The user lifts and presses a dispenser's plunger by this knob, up to 50 mm each way and many times a day. A full hand may pull or push with 100 N.

All heights are from the top of the plunger's sleeve, on which the knob seats. The sleeve has an external M28 × 1 thread over its top 9 mm and a 22.6 mm well inside. In the well stands the piston rod, up to +2.5, with a lock nut. To calibrate, a socket key 15 mm across must reach that nut with the knob in place.

A snap-in cover closes the top. It is 45.8 mm across, and its 1.7 mm rim rests at +5.3. A ring under it, 19.4 mm in mean diameter, passes the thumb's push on at +2.1. Two opposite hooks, 8 mm wide, catch outward at 20.7 mm radius under an edge at height 0. The user must be able to push the cover out from below.

A 56 mm dial turns underneath, its top at -11.5. Nothing may stand above +38. Steam at 121 °C; 10,000 a year.

Fingers pull from below and a thumb pushes from above, so the knob is a wide brim round a flat deck.

The brim is 61.6 mm across and stands out 5.3 mm past the neck, with a rounded lower edge for the fingers. It is hollow from below: a solid one would be a thick lump of PP that sinks as it cools. The neck ends 1 mm above the dial.

The 2 mm deck sits directly on the sleeve's end. The cover's ring presses just inside that seat, so a 100 N push bends the deck to only about 4 MPa (100 N × 1.7 mm over π × 22.8 × 2² / 6 mm³). A pull goes through the 9 mm of thread.

A 17 mm hole in the deck passes the socket key. Two windows take the cover's hooks, and a 3 mm hole lets a pin push the cover out once the knob is raised.

PP stands the steam and moulds in one shot. The thread unscrews with the core, and nothing else is undercut. The dome has 24 narrow notches.

The model, in build123d:

```python
"""Knob. z = 0 is the neck's lower end; the sleeve's top, from which the brief measures, is at DECK_Z = 10.5.
SLEEVE_Z and KNOB_Z are heights in the whole dispenser, and serve only to find DECK_Z."""

from build123d import *

WALL = 2
PLAY = 0.2
SLEEVE_Z = 88
SLEEVE_H = 154
KNOB_THREAD = 28
KNOB_THREAD_H = 9
KNOB_Z, KNOB_H, KNOB_R, KNOB_BRIM, KNOB_NECK_R, KNOB_NOTCHES = 231.5, 17.5, 30.8, 6.5, 25.8, 24
COVER_R = 22.9
COVER_T = 1.7
LEDGE_R = 22
KEY_HOLE_R = 8.5
PUSH_HOLE_D = 3
PUSH_HOLE_AT = (9, 17)
HOOK_Y = 20.6
HOOK_W = 8
HOOK_T = 1.2
DECK_Z = SLEEVE_Z + SLEEVE_H - KNOB_Z


def outline(points, plane=Plane.XZ):
    """A closed outline; a point of four numbers ends an arc that passes through its last two."""
    with BuildSketch(plane) as sketch:
        with BuildLine():
            for start, end in zip(points, points[1:] + points[:1]):
                ThreePointArc(start[:2], end[2:], end[:2]) if len(end) == 4 else Line(start[:2], end)
        make_face()
    return sketch.sketch


seat, thread, boss = KNOB_H - COVER_T, KNOB_THREAD / 2, DECK_Z - KNOB_THREAD_H
dome = [(KNOB_R, KNOB_BRIM), (COVER_R + 0.9, KNOB_H, KNOB_R - 1.9, KNOB_BRIM + 6.2)]
with BuildPart() as knob:
    revolve(outline([(KEY_HOLE_R, DECK_Z), (thread, DECK_Z), (thread, boss), (thread + WALL, boss), (thread + WALL + 0.2, DECK_Z), (KNOB_NECK_R - WALL - 0.1, DECK_Z),
                     (KNOB_NECK_R - WALL + 0.1, 0), (KNOB_NECK_R - 0.3, 0), (KNOB_NECK_R - 0.1, DECK_Z + 2.8), (KNOB_NECK_R + 0.9, DECK_Z + 2.8), (KNOB_R - WALL, KNOB_BRIM - 1.2),
                     (KNOB_R - 1.2, KNOB_BRIM - 1.2), (*dome[0], KNOB_R - 0.35, KNOB_BRIM - 0.85), dome[1], (COVER_R + 0.15, KNOB_H), (COVER_R + 0.1, seat),
                     (LEDGE_R, seat), (LEDGE_R - 0.1, DECK_Z + WALL), (KEY_HOLE_R, DECK_Z + WALL)]))
    with BuildPart(mode=Mode.SUBTRACT):
        with PolarLocations(0, KNOB_NOTCHES):
            add(Solid.extrude(outline([(KNOB_R, KNOB_BRIM + 3.6), (COVER_R + 1.2, KNOB_H - 0.7, KNOB_R - 3.3, KNOB_BRIM + 7.3), (COVER_R + 1.2, KNOB_H + 1), (KNOB_R, KNOB_H + 1)],
                                      Plane.XZ.offset(-0.3)).face(), (0, -0.6, 0)))
    with BuildSketch(Plane.XY.offset(DECK_Z)):  # windows for the cover's hooks, and a hole to push it out from below
        with PolarLocations(HOOK_Y + 0.1, 2, 90):
            Rectangle(HOOK_T + 1, HOOK_W + 3 * PLAY, align=(Align.MAX, Align.CENTER))
        with Locations(PUSH_HOLE_AT):
            Circle(PUSH_HOLE_D / 2)
    extrude(amount=WALL, mode=Mode.SUBTRACT)

result = knob.part
```
